Cylinder switches sense the piston of a small air slide by a ring magnet that travels with it. Design the part that carries this magnet between rod and piston. The datum is the rod's shoulder.
- Rod: 3.95 mm in diameter up to the shoulder, then an M3 stub that passes through.
- Piston: its flat face lies 3.75 mm behind the shoulder and clamps the part with about 420 N. The stub's hole in it is 3.4 mm at the mouth.
- Magnet: 9 outside, 5 inside, 2 mm thick, brittle, so no clamping force may pass through it. A soft washer, 5 mm inside and 0.75 mm thick as fitted, lies between magnet and piston.
- A bumper 7.5 mm across presses on the front with up to 200 N. At the other end of the stroke, the rod's shoulder pushes with up to 180 N.
- The bore is 10 mm, and air must pass.
- The switches must see the magnet. 10,000 a year.

The clamping force must go round the magnet, so the part is a flanged sleeve: a hard metal path from shoulder to piston, with the magnet loose on the outside. Aluminium 6061-T6 is non-magnetic and leaves the field to the switches. The part is turned from bar.

The sleeve is 4.85 across, which gives the 5 mm magnet 0.075 a side. The total length is 3.75: a 1.0 flange, the 2.0 magnet and 0.75 for the washer. The 3.05 hole centres the part on the M3 stub.

The flange is 8.5 across. It backs the whole bumper and leaves 0.75 a side for air.

The tightest contact is at the rod's shoulder, between 3.95 and the hole's broken edge at 3.25, or 4.0 mm². Clamp and the rod's push together give at most 600 / 4.0 = 150 MPa, which 6061-T6 bears. That edge is broken by only 0.1, to keep the seat.

The part in CadQuery (millimetres):

```python
"""Magnet holder."""

import cadquery as cq

MOUTH = 0.2  # chamfer on the flange's outer edges
LEAD_IN = 0.3  # chamfer on what is put into something
MAGNET_HOLE = 5
MAGNET_T = 2
WASHER_T = 1
WASHER_SQUEEZE = 0.25
HOLDER_D, HOLDER_FLANGE, HOLDER_HOLE = 8.5, 1, 3.05
SLEEVE_D = MAGNET_HOLE - 0.15
EDGE = 0.1  # broken edge on a narrow seat
HOLDER_L = HOLDER_FLANGE + MAGNET_T + WASHER_T - WASHER_SQUEEZE

holder = (
    cq.Workplane("XY")
    .circle(HOLDER_D / 2)
    .extrude(HOLDER_FLANGE)
    .edges("%CIRCLE")
    .chamfer(MOUTH)
    .faces(">Z")
    .workplane()
    .circle(SLEEVE_D / 2)
    .extrude(HOLDER_L - HOLDER_FLANGE)
    .faces(">Z")
    .edges()
    .chamfer(LEAD_IN)
    .faces(">Z")
    .workplane()
    .hole(HOLDER_HOLE)
    .edges("%CIRCLE")
    .edges(cq.selectors.RadiusNthSelector(0))
    .chamfer(EDGE)
)

result = holder
```
